A robot vacuum's brush roller is driven from one end, and users pull it off to cut hair away. A part is needed between the drive's peg and the roller's core.

- Datum: the core's end face; z into the core.
- Core: ABS profile 22 mm across with a 9 mm square bore. Blades and brushes are slid into its T slots, whose heads lie 7 to 9 mm from the axis, and must not slide out at this end.
- Peg: 5.6 mm square, from z -2.2 to z 1.8, on a hub that turns with it and whose face is at z -2.2.
- The roller comes off and goes on along its axis, by hand.
- 0.15 N m peak torque at 1,000 rpm, in dust and hair.
- The joint with the core is permanent.
- 100,000 a year.

ABS is the natural choice, because it glues well to an ABS core. The part is moulded as a disc with a square plug.

The disc is 22 mm across, like the core, and closes the ends of the T slots, so blades and brushes can't work out. It is 2 mm thick and leaves 0.2 mm to the hub.

The plug is 8.95 mm square and 9 mm long. It turns the core by its shape, and the glue only has to keep it in place.

The socket is 5.8 mm square at its mouth, 0.2 mm over the peg, so the roller slides on by hand. The peg enters by 3.8 mm. The socket is 9.2 mm deep, which keeps the plug's walls near 1.6 mm and its end at 1.8 mm; a solid plug would sink as it cools and fit the bore badly.

CAD program (CadQuery, mm):

```python
"""Roller drive cap."""

import cadquery as cq

WALL = 2
DRAFT = 0.5
SQUARE = 5.6
CORE_R = 11
CORE_BORE = 9

plug = (
    cq.Sketch()
    .rect(CORE_BORE - 0.05, CORE_BORE - 0.05)
    .vertices()
    .fillet(0.5)
)

roller_cap = (
    cq.Workplane("XY")
    .circle(CORE_R)
    .extrude(-WALL)
    .union(cq.Workplane("XY").placeSketch(plug).extrude(9, taper=DRAFT))
)

socket = (
    cq.Workplane("XY", origin=(0, 0, -WALL))
    .rect(SQUARE + 0.2, SQUARE + 0.2)
    .extrude(7.2 + WALL, taper=DRAFT)
)

result = roller_cap.cut(socket)
```
